The last ring of an endoscope's bending section joins the hinged rings to the shaft. Datum: its hinge axis; z forward.
- The next ring's face is at z = 1. Its two lugs lie 6.25 to 6.62 mm from the centre and turn on 0.8 mm pins with small sunk heads, welded in this part. Swing: 15° each way.
- Four 0.5 mm steering wires pass at the quarter points, 5.85 mm from the centre. Their 1.4 mm sheaths come from the rear and must end here.
- The shaft's core, 13.3 mm outside and 12.5 mm inside, is bonded in 8 mm deep. Its jacket starts at z = -14.
- A braid of 14.12 mm bore covers the outside. Tubes and cables fill the middle.
- The wires press the hinge together with up to 140 N.
- 25 a year.

Everything happens in a wall under 1 mm thick, so the ring is turned from cold-drawn 304 bar, which also takes the pins' laser welds, then milled and drilled.

The outside is 14.1 mm, to slip inside the braid. The front face stands at z = -1, so with the next ring it leaves a 2 mm gap: 2 x atan(1/7.05) = 16°, just over the swing asked for. Two lugs reach forward outside the neighbour's with 0.03 mm of play, countersunk for the pins' heads.

At the front, four guides 2 mm long stand inward, with 0.6 mm holes. The wires pass and the sheaths can't. Behind them, from z = -3, the bore opens to 13.35 mm for the core, which leaves a wall of 0.375 mm, stiffened once the core is bonded in, except for the 3 mm ahead of it. There even the whole 140 N would be only some 9 MPa.

The core goes in 8 mm, to z = -6, where its jacket stops it against the ring's rear end. In line with the holes the sheaths reach 6.55 mm from the centre, and the core's bore ends at 6.25, so inside the core they lie 0.3 mm too far in. Guides 4.5 mm long would leave them only 0.5 mm to make that up, and the wires would chafe on their ends. Guides 2 mm long leave 3 mm, in which the sheaths bend outward at some 6°, and the 13.35 mm bore clears them by 0.1 mm. Even 140 N from a single sheath is only some 50 MPa of shear across a guide 1.4 mm wide and 2 mm long.

The 140 N puts 70 N on each pin. The lug is 0.4 mm thick, but the countersink leaves only 0.27 mm of straight hole. That is about 320 MPa of bearing pressure, half as much again as soft 304's yield of some 210 MPa, if the welded heads carry nothing. So the bar is cold-drawn, ordered with a yield of at least 400 MPa on its certificate, and as the welds soften the lugs again, this joint still needs a load test.

The part in CadQuery (millimetres):

```python
"""Rear ring. Takes the shaft's core; the steering sheaths end against its guides.
Of cold-drawn 304 with a yield of at least 400 MPa, for the pins' pressure on the lugs."""

import math
import cadquery as cq

def tan(a): return math.tan(math.radians(a))


GLUE = 0.05  # play in a bonded seat
CORE_D = 13.3
CORE_BORE = 12.5
RING_D = 14.1
FACE = 1.0  # from the pin to the ring's end
LUG = 0.9
SPLIT = 6.62  # the inner lug's outer side
PIN = 0.8
WIRE_R = 5.85
WIRE_HOLE = 0.6
LUG_PLAY = 0.03
PIN_PLAY = 0.05
PIN_HEAD = 0.08
GUIDE_R = 0.7
END_RING = 14
GUIDE_L = 2  # short, so that the sheaths have 3 mm ahead of the core in which to bend outward


def lug():
    side = LUG * tan(22.5)
    return (
        cq.Workplane("YZ", origin=(SPLIT + LUG_PLAY, 0, 0))
        .polyline([(-LUG, -FACE - 0.2), (LUG, -FACE - 0.2), (LUG, side), (side, LUG), (-side, LUG), (-LUG, side)])
        .close()
        .extrude(1)
    )


def outer_lugs(body):
    """Two lugs that point forward and lap the next ring's; the pins' sunk heads seat in them."""
    tab = lug()
    body = body.union(tab).union(tab.mirror("YZ"))
    body = body.intersect(cq.Workplane("XY").circle(RING_D / 2).extrude(30, both=True))
    body = body.cut(cq.Workplane("YZ").circle(PIN / 2).extrude(RING_D, both=True))
    for way in (1, -1):
        seat = cq.Vector(way * (RING_D / 2 - PIN_PLAY - PIN_HEAD), 0, 0)
        head = cq.Solid.makeCone(PIN / 2, PIN / 2 + 0.2, 0.2, seat, cq.Vector(way, 0, 0))
        body = body.cut(cq.Workplane(obj=head))
    return body


def scope_wall(z, length):
    """The wall of a scope ring, with a wire guide at each quarter."""
    base = cq.Workplane("XY", origin=(0, 0, z))
    guides = base.polarArray(WIRE_R + 0.2, 0, 360, 4).slot2D(2 * GUIDE_R + 0.4, 2 * GUIDE_R).extrude(length)
    wires = base.polarArray(WIRE_R, 0, 360, 4).circle(WIRE_HOLE / 2).extrude(length)
    return base.circle(RING_D / 2).circle(CORE_BORE / 2).extrude(length).union(guides).cut(wires)


part = scope_wall(-END_RING, END_RING - FACE)
part = part.cut(
    cq.Workplane("XY", origin=(0, 0, -END_RING))
    .circle((CORE_D + GLUE) / 2)
    .extrude(END_RING - FACE - GUIDE_L)
)

result = outer_lugs(part)
```
